Push rod of a small screw actuator that bends a robot finger. Datum: the centre of the eye at its outer end.

- Finger: a slot 2.4 mm wide and a 2 mm pin.
- Guide: a 7 mm bore in which the rod slides, its end seen from outside.
- Bronze nut: screwed into the inner end, thread M6 x 0.5, spigot 5.5 mm long. Its head bears on the rod's end face, 30.5 mm from the eye. A key on the head runs in a groove of the guide; with the nut screwed home it must point along the eye's pin, away from the sensor's dowel.
- Lead screw: 4 mm in diameter, enters up to 16.6 mm from that end face, with grease.
- Position sensor: moved by a 2 mm dowel, pressed in square to the rod 11.7 mm from the eye and standing out on one side. Grease must not reach it.
- Load: 85 N push or pull, 141 N at peak.
- 600 a year.

The rod slides, shows and carries a fine thread in a thin wall, so I turn it from stainless 303, which needs no coating. The shank is 6.94 mm for a free fit in the guide.

From the inner end it is tapped M6 x 0.5 for 6.5 mm, then bored 4.2 mm to a depth of 17.1 mm, half a millimetre past the screw's end. Outside the thread only 0.47 mm of wall is left. That ring has 9.6 mm² and sees 141 / 9.6 = 15 MPa.

The sensor's dowel sits in a blind hole in the solid part, 0.7 mm beyond the bore, so grease has no way out. The bore must be finished flat at its end: a common 118° drill point would reach 1.3 mm deeper and break into that hole.

The eye is milled and the dowel's hole drilled after turning, with the rod screwed home on a gauge in the nut's place, so that both line up with the nut's key. The eye is 2.2 mm thick for 0.1 mm of play each side, 5 mm wide, with a 2.03 mm hole. At peak its net section carries 141 / (2.97 x 2.2) = 22 MPa.

The part in build123d (millimetres):

```python
"""Knuckle rod."""

import math
from build123d import *

PIN_SEAT = 2
RUN = 0.03  # play of a pivot
GAP = 0.1  # side play of a lug in its fork
EYE_X = 1.2
ROD_D = 7
ROD_LENGTH = 30.5
NUT_SPIGOT = (6, 0.5, 5.5)
NUT_SEAT = NUT_SPIGOT[2] + 1, NUT_SPIGOT[2] + 2  # the rod is tapped and drilled so deep
KNUCKLE_ROD_EYE = (2.5, -3.6)
ROD_BORE = (4.2, 17.1)
SENSOR_PIN = (-0.7, 0, -11.7)  # the bottom of a blind hole in the rod's solid end; this pin moves the plunger and nothing else
ARC = "arc"
CUT = Mode.SUBTRACT
X = Vector(1, 0, 0)
Z = Vector(0, 0, 1)


def outline(*points):
    """A closed sketch. (u, v) is a corner, (u, v, r) a rounded one, and (u, v, ARC) a point that an arc runs through."""
    with BuildSketch() as sketch:
        with BuildLine():
            for a, b, c in zip(points, points[1:] + points[:1], points[2:] + points[:2]):
                if ARC in b:
                    ThreePointArc(a[:2], b[:2], c[:2])
                elif ARC not in a:
                    Line(a[:2], b[:2])
        make_face()
        for u, v, radius in (p for p in points if len(p) == 3 and ARC not in p):
            fillet(sketch.vertices().sort_by_distance((u, v, 0))[0], radius)
    return sketch.sketch


def tab(centre, radius, foot):
    """A round-ended lug that runs along v from its centre to foot."""
    u, v = centre
    return outline((u - radius, foot), (u - radius, v), (u, v + math.copysign(radius, v - foot), ARC), (u + radius, v), (u + radius, foot))


def along_x(sketch, x0, x1, mode=Mode.ADD):
    """Extrudes a sketch drawn in y and z."""
    return extrude(Plane.YZ.offset(x0) * sketch, x1 - x0, dir=X, mode=mode)


def turned(*points, mode=Mode.ADD):
    """Revolves a profile of (radius, z) about z."""
    return revolve(Plane.XZ * outline(*points), Axis.Z, mode=mode)


def hole(d, at, way, depth, mode=CUT):
    with Locations(Plane(at, z_dir=way)):
        Cylinder(d / 2, depth, align=(Align.CENTER, Align.CENTER, Align.MIN), mode=mode)


def lead_in(d, at, way, size=0.3):
    """The chamfer or countersink at the mouth of a hole."""
    with Locations(Plane(at, z_dir=way)):
        Cone(d / 2 + size, d / 2, size, align=(Align.CENTER, Align.CENTER, Align.MIN), mode=CUT)


def reamed(d, at, way, depth, mouth=0.3):
    hole(d, at, way, depth)
    lead_in(d, at, way, mouth)


def rod_profile(shoulder):
    radius = ROD_D / 2 - RUN
    return (radius - 0.3, -ROD_LENGTH), (radius, 0.3 - ROD_LENGTH), (radius, shoulder)


def rod_shank(shoulder):
    """The round part of a push rod, with its origin in the eye."""
    foot, (thread_d, pitch, _) = -ROD_LENGTH, NUT_SPIGOT
    turned((0, foot), *rod_profile(shoulder), (0, shoulder))
    hole(thread_d, (0, 0, foot), Z, NUT_SEAT[0])
    hole(thread_d - pitch, (0, 0, foot), Z, NUT_SEAT[1])
    hole(ROD_BORE[0], (0, 0, foot), Z, ROD_BORE[1])
    hole(PIN_SEAT, SENSOR_PIN, -X, ROD_D)
    hole(PIN_SEAT - 0.2, SENSOR_PIN, X, 0.8)


radius, shoulder = KNUCKLE_ROD_EYE
with BuildPart() as rod:
    rod_shank(shoulder)
    along_x(tab((0, 0), radius, shoulder), GAP - EYE_X, EYE_X - GAP)
    reamed(2 + RUN, (GAP - EYE_X, 0, 0), X, 2 * EYE_X, 0.2)

result = rod.part
```
